The carbon tube that carries a drone's cruise motor, 55 outside and 53 inside, plugs on the fuselage by hand. You design the metal end of that tube.

Measure aft from the tube's rear end. The fuselage offers a fixed aluminium sleeve of 50.44 that starts at 0; its own face is at 37 and must not be touched. Two M4 thumb screws enter the sleeve at 18, one from below and one 120 degrees round to starboard. Only one of them should locate.

A connector carrier sits inside, held by two M3 countersunk screws at 6, 40 degrees either side of the bottom. They enter its two ears, which lie in slots in the sleeve, 9.6 wide and open from 0 to 11.3. The motor's controller sheds about 15 W through a shoe on the tube's upper inside, with M3 screws at -72 and -48.

At 3 g the tube brings 4.5 N m of bending, and the motor 1.15 N m of torque. 150 a year.

Three jobs meet here: a slide fit for hand assembly, a pinned joint, and a heat path. Aluminium 6061 does all three, and everything but the cross holes is round, so I turn it from tube.

The bore is 50.5 throughout, 0.06 over the sleeve, and engages it for 36 mm. Outside there are two diameters. The front 82 mm is 52.85 and is bonded in the carbon tube; it is that long to reach under the controller's shoe and spread its heat. The rear 36.4 mm is 55, flush with the tube, with a wall of 2.25 for the screws. It ends 0.6 short of the fuselage, so the face never decides the position.

The lower thumb screw's hole is 4.1 and pins the joint. The other is 4.7 and only clamps, so the two can't fight. The carrier's holes are countersunk to keep the outside smooth.

CAD program (FreeCAD, mm):

```python
"""Tube ferrule.

Drawn about z, which runs aft from the spinner's tip: the carbon tube's rear end, the brief's 0, is z = 335,
and the fuselage's face is z = 372. y is up, x to starboard.
"""

import math

import FreeCAD as App
import Part
from FreeCAD import Vector

SIDES = (-1, 1)  # port, starboard
BOND = 0.1  # glue line round a tube or a frame
LEAD_IN = 0.5
CLEAR = {2.5: 2.9, 3: 3.4, 4: 4.5, 5: 5.5}  # clearance holes of screws
LOCK_HOLE, CLAMP_HOLE = 4.1, 4.7  # close round the M4 thumb screw that pins a tube; wide round a second one, which only clamps
FIELD_GAP = 0.6  # between a pinned tube and the sintered faces ahead of it, so that its screw alone locates it
SPINNER_L = 51
HUB_BACK = SPINNER_L + 2
CRUISE_L = 49
FIREWALL_T = 3
TUBE_D, TUBE_BORE, TUBE_X = 55, 53, (HUB_BACK + CRUISE_L + FIREWALL_T, 335)
FERRULE_SPIGOT = 82
FERRULE_BORE = 50.5
TUBE_LOCK_X = 353
TUBE_LOCKS = (0, 120)  # thumb screws, from below toward starboard
CRUISE_ESC_X = 275
SHOE_SCREWS = 24
EAR_ANGLE = 40
EAR_SCREW_X = 341
EAR_SINK = 0.2
SPINE_ROWS = ((372, 28), (440, 28), (530, 27.5), (620, 24.5), (700, 19.5), (768, 13.5))  # x, radius
HOLE_DEPTH = 4  # below the tube's outside
OVERCUT = 1  # cutters start this far outside the tube


def turned(profile):
    """A piece turned about z through the points (r, z)."""
    points = [Vector(r, 0, z) for r, z in profile]
    face = Part.Face(Part.makePolygon(points + points[:1]))
    return face.revolve(Vector(0, 0, 0), Vector(0, 0, 1), 360)


def outward(angle):
    """The direction away from z, at an angle from starboard."""
    return Vector(math.cos(math.radians(angle)), math.sin(math.radians(angle)), 0)


def radial_hole(angle, x, d):
    way = outward(angle)
    start = way * (TUBE_D / 2 + OVERCUT) + Vector(0, 0, x)
    return Part.makeCylinder(d / 2, HOLE_DEPTH + OVERCUT, start, -way)


def countersink(angle, x, r):
    """A 90 degree countersink, of radius r at the tube's outside."""
    way = outward(angle)
    start = way * (TUBE_D / 2 + OVERCUT) + Vector(0, 0, x)
    return Part.makeCone(r + OVERCUT, 0, r + OVERCUT, start, -way)


TUBE_SPIGOT_D = TUBE_BORE - 1.5 * BOND


def ferrule_profile():
    front, end, seat, bore = TUBE_X[1] - FERRULE_SPIGOT, SPINE_ROWS[0][0] - FIELD_GAP, TUBE_SPIGOT_D / 2, FERRULE_BORE / 2
    return [(bore, front), (seat - LEAD_IN, front), (seat, front + LEAD_IN), (seat, TUBE_X[1]), (TUBE_D / 2, TUBE_X[1]), (TUBE_D / 2, end),
            (bore + LEAD_IN, end), (bore, end - LEAD_IN)]


ferrule = turned(ferrule_profile())

cutters = [radial_hole(turn - 90, TUBE_LOCK_X, d) for turn, d in zip(TUBE_LOCKS, (LOCK_HOLE, CLAMP_HOLE))]
cutters += [radial_hole(90, CRUISE_ESC_X + s * SHOE_SCREWS / 2, CLEAR[3]) for s in SIDES]
for s in SIDES:
    cutters.append(radial_hole(s * EAR_ANGLE - 90, EAR_SCREW_X, CLEAR[3]))
    cutters.append(countersink(s * EAR_ANGLE - 90, EAR_SCREW_X, CLEAR[3] + EAR_SINK))

for cutter in cutters:
    ferrule = ferrule.cut(cutter)

result = ferrule.removeSplitter()
Part.show(result)
```
